Two of these carry a loose pen tray above the floor of a box, one along each long wall, with room kept below the tray for nibs, at least 15 mm high and 50 mm wide. The cavity is 64 mm wide and its walls end 42 mm above the floor; the tray is 202.25 mm long, 62.5 mm wide and 20 mm high, starts 0.75 mm from the left end wall, and must stay just below the walls' upper edge. An inkwell box stands on the floor from 203.75 mm to the right of that end wall, and should shift by no more than 1 mm towards the tray's place when the tray is out; tray and pens weigh 6 N, and 4,000 rails are needed a year.

A plain strip does both jobs: its upper edge carries the tray, and its end stops the inkwell box.

Height is 21 mm, which puts the tray's rim 41 mm above the floor, 1 mm below the walls. Thickness is 5 mm. The tray has 1.5 mm of play across the cavity, so even when it is pushed against one wall, 3.5 mm still rests on the far rail. Between the rails 54 mm stays open.

The rail is 203 mm long and starts at the end wall, which leaves 0.75 mm to the inkwell box.

Each rail carries about 3 N, so strength decides nothing. It is sawn from planed acacia strip against a stop, with square ends and no holes, and its broad face gives plenty of area for glue on the wall.

The part in CadQuery (millimetres):

```python
"""Rail."""

import cadquery as cq

LENGTH, WIDTH = 305, 102
OVERHANG = 7
WALL = 12
FOOT_H = 12
BASE_H = 9
BODY_H = 43
TONGUE = 1
BODY_L, BODY_W = LENGTH - 2 * OVERHANG, WIDTH - 2 * OVERHANG
INSIDE_L, INSIDE_W = BODY_L - 2 * WALL, BODY_W - 2 * WALL
FLOOR_Z = FOOT_H + BASE_H + TONGUE
SEAM_Z = FOOT_H + BASE_H + BODY_H
INSERT_PLAY = 0.75
INSERT_W = INSIDE_W - 2 * INSERT_PLAY
TRAY_L, TRAY_H, TRAY_SUNK = INSIDE_L - INSERT_W - 3 * INSERT_PLAY, 20, 1
RAIL_L, RAIL_T, RAIL_H = TRAY_L + INSERT_PLAY, 5, SEAM_Z - TRAY_SUNK - TRAY_H - FLOOR_Z

rail = cq.Workplane("XY").box(RAIL_L, RAIL_T, RAIL_H, centered=(True, True, False))

result = rail
```
